- Two of these join the ends of a small crane bridge and are the track for its carriage.
- The bridge's end plates are 2 mm thick, with inner faces 734 mm apart and a 6.6 mm hole on each rod's axis.
- Carriage wheels run along the top. The idle ones have a groove of 6.3 mm radius; the driven ones grip with two rubber rings and have a groove of 6.8 mm radius.
- Load: 25 N at mid-span at most, moving at 175 mm/s. A sag of 1.5 mm is acceptable.
- Fingers and rubber touch it; it must not rust indoors, and it stays dry.
- 600 a year.

The wheel grooves call for a 12 mm round, which leaves 0.3 mm of radius in the idle wheels, so they roll at the bottom of the groove. The check is stiffness: 25 x 734³ / (48 x 210,000 x 1,018) = 0.96 mm with hinged ends. The rod's own weight adds about 0.15 mm, which stays within the 1.5 mm allowed. Stress is only 25 x 734 / 4 / 170 = 27 MPa.

Bright C45 bar already has the diameter and finish, so the rod is only sawn to 734 mm and tapped M6 in both ends in a jig. The holes are 14 mm deep, so an M6 x 12 screw through the 2 mm plate has 10 mm of thread and does not bottom. The rod's square ends set the distance between the plates and keep the bridge square. Chrome plating gives a dry, hard track that does not rust.

The model, in OpenSCAD:

```openscad
// Cross rod.

$fn = 96;

ROD_D = 12;
RAIL_X = 340;
WHEEL_OUT = 27;
END_X = RAIL_X + WHEEL_OUT;

ROD_L = 2 * END_X;
ROD_THREAD = 14;
THREAD_D = 6;

// Round holes, centred on the points.
module pierce(points, d, depth = 8) {
    for (p = points)
        translate(p)
            cylinder(d = d, h = depth, center = true);
}

difference() {
    cylinder(d = ROD_D, h = ROD_L, center = true);
    pierce([for (s = [-1, 1]) [0, 0, s * ROD_L / 2]], THREAD_D, 2 * ROD_THREAD);
}
```
